Three controls sit at the tail of a radio-controlled mower: an emergency stop, a battery isolator and an aerial. They need a mount that stays on the machine when the tail cover comes off.

Datum: the top rear edge of a frame rail, at the machine's middle. The rail has M6 threads in its top, 80 mm to each side and 18 mm forward of that edge. The tail cover's inner face is 83 mm behind the edge. Its opening, 304 × 105 mm, is centred 75 mm below the rail's top, and your piece must close it from inside.

All three controls have 22 mm threaded necks, 14 mm long, with 6 mm thick nuts. Their bodies measure 40 mm (stop), 56 mm (isolator, inside) and 44 mm (aerial). A fist may hit the stop with 300 N. Rain and dust. 300 a year.

The mount hangs from the rail and faces the opening, so one fold does it: 3.04 mm S235 sheet, laser cut, bent to a right angle and powder coated.

The level leg lies on the rail with two 6.6 mm holes. The upright leg stands 78 mm behind the rail, 5 mm inside the cover, so the cover comes off without touching it. At 320 mm wide it overlaps the opening by 8 mm at each side, and by 9.5 mm at the bottom.

A 300 N blow acts 78 mm below the top leg. That is 23.4 N m over the full width, or 47 MPa at the fold.

Three 22.3 mm holes lie in one row, 75 mm below the rail. Aerial and stop are 80 mm apart, which leaves 38 mm between their heads for a gloved hand. The isolator is 90 mm further along. Neck length suits the sheet: 3 mm plus a 6 mm nut uses 9 of its 14 mm.

CAD program (build123d, mm):

```python
"""Switch panel, in the mower's coordinates: y runs rearward, z up, and the rail's top rear edge, the datum, lies at y = 1860, z = 630."""

import math
from build123d import *

THIN, PANEL, TRAY = 1.52, 1.9, 3.04
WALL = 3.42
PLATE = 4.76
BEND_R = {THIN: 2, PANEL: 2, TRAY: 3.5, WALL: 4, PLATE: 9}
RELIEF = 3.5  # at the ends of bends that meet
CLEAR = {3: 3.4, 4: 4.5, 5: 5.5, 6: 6.6, 8: 9, 10: 11, 12: 13.5, 14: 15, 16: 17.5}
DECK_Z = 630
REAR_RAIL_Y = (1785, 1860)
SWITCH_Y, SWITCH_Z, SWITCH_W, SWITCH_BOLT_X = 1938, 555, 320, 80
AERIAL_X, STOP_X, ISOLATOR_X = -120, -40, 50


def facing(point, way, x_dir=None):
    return Plane(point, x_dir=x_dir, z_dir=way).location


def outline(corners):
    """A flat face from corners (x, y) or (x, y, radius)."""
    face = Face(Wire.make_polygon([c[:2] for c in corners]))
    for x, y, radius in (c for c in corners if len(c) > 2 and c[2]):
        face = face.fillet_2d(radius, [face.vertices().sort_by_distance((x, y, 0))[0]])
    return face if face.normal_at().Z > 0 else -face


def pierce(places, d, reach=12):
    with Locations(*places):
        Cylinder(d / 2, reach, mode=Mode.SUBTRACT)


def folded(facets, t):
    """Sheet folded to facets, given by their corners (x, y, z) or (x, y, z, radius) on one side of the sheet.

    The first facet runs anticlockwise as seen from that side. Each later one starts with the edge along which it is bent from an
    earlier one; its third corner sets its slope, and the rest fall onto its plane. Other edges that meet are left as seams.
    """
    radius, known, flats, folds = BEND_R[t], {}, [], []
    for corners in facets:
        keys = [tuple(round(v, 2) for v in c[:3]) for c in corners]
        points = [known.get(k, Vector(c[:3])) for k, c in zip(keys, corners)]
        normal = (points[1] - points[0]).cross(points[2] - points[0]).normalized()
        points = [p - normal * (p - points[0]).dot(normal) for p in points]
        rounds = [c[3] if len(c) > 3 else 0 for c in corners]
        known = dict(zip(keys, points)) | known
        if flats:
            parent, edge = next((f, i) for f in flats for i in range(len(f["keys"])) if {f["keys"][i - 1], f["keys"][i]} == set(keys[:2]))
            if parent["keys"][edge] != keys[0]:
                keys, points, rounds = ([v[1], v[0], *v[:1:-1]] for v in (keys, points, rounds))
        normal = sum((points[i - 1].cross(p) for i, p in enumerate(points)), Vector()).normalized()
        flat = dict(keys=keys, points=points, rounds=rounds, normal=normal, back=[0] * len(keys))
        for other in flats:
            for i in range(len(keys)):
                for j in range(len(other["keys"])):
                    if (keys[i - 1], keys[i]) == (other["keys"][j], other["keys"][j - 1]):
                        axis = (points[i - 1] - points[i]).normalized()
                        turn = math.atan2(other["normal"].cross(normal).dot(axis), other["normal"].dot(normal))
                        bent = other is parent and i == 1
                        back = (radius * bent + t * (turn > 0)) * math.tan(abs(turn) / 2) + (0 if bent else 0.2)
                        flat["back"][i] = other["back"][j] = back
                        if bent:
                            folds.append((other, j, flat, axis, turn))
        flats.append(flat)
    solids = []
    for flat in flats:
        points, normal, back = flat["points"], flat["normal"], flat["back"]
        inward = [normal.cross(p - points[i - 1]).normalized() for i, p in enumerate(points)]
        flat["cut"] = []
        for p, a, b, da, db in zip(points, inward, inward[1:] + inward[:1], back, back[1:] + back[:1]):
            c = a.dot(b)
            flat["cut"].append(p + (a * (da - c * db) + b * (db - c * da)) / (1 - c * c))
        plane = Plane(points[0], z_dir=normal)
        face = outline([(*tuple(plane.to_local_coords(p))[:2], r) for p, r in zip(flat["cut"], flat["rounds"])])
        solids.append(Solid.extrude(plane * face, normal * -t))
    for parent, j, flat, axis, turn in folds:
        start, down = parent["cut"][j - 1], -parent["normal"]
        a = start + axis * max(0, (flat["cut"][1] - start).dot(axis))
        b = start + axis * min((parent["cut"][j] - start).dot(axis), (flat["cut"][0] - start).dot(axis))
        if abs(turn) > math.radians(40):  # reliefs where a sharp bend meets another aslant
            before, after = (RELIEF if parent["back"][k] and abs(axis.dot(parent["cut"][k] - parent["cut"][k - 1])) > 0.01 else 0 for k in (j - 1, (j + 1) % len(parent["cut"])))
            a, b = a + axis * before, b - axis * after
        about = Axis(a + down * (radius + t), axis) if turn > 0 else Axis(a - down * radius, -axis)
        solids.append(Solid.revolve(Face(Wire.make_polygon([a, b, b + down * t, a + down * t])), math.degrees(abs(turn)), about))
    return solids[0].fuse(*solids[1:], tol=1e-4).clean()


def strip(profile, half):
    """The facets of a section of (y, z) that runs from x = -half to half; the metal lies to the right of its way."""
    rows = [[(-half, *p), (half, *p)] for p in profile]
    return [[*a, *b[::-1]] for a, b in zip(rows, rows[1:])]


with BuildPart() as panel:
    add(folded(strip([(REAR_RAIL_Y[1] - 34, DECK_Z + TRAY), (SWITCH_Y, DECK_Z + TRAY), (SWITCH_Y, SWITCH_Z - 62)], SWITCH_W / 2), TRAY))
    pierce([(s * SWITCH_BOLT_X, REAR_RAIL_Y[1] - 18, DECK_Z) for s in (-1, 1)], CLEAR[6])
    pierce([facing((x, SWITCH_Y, SWITCH_Z), (0, 1, 0)) for x in (AERIAL_X, STOP_X, ISOLATOR_X)], 22.3)  # IEC 60947-5-1 panel holes

result = panel.part
```
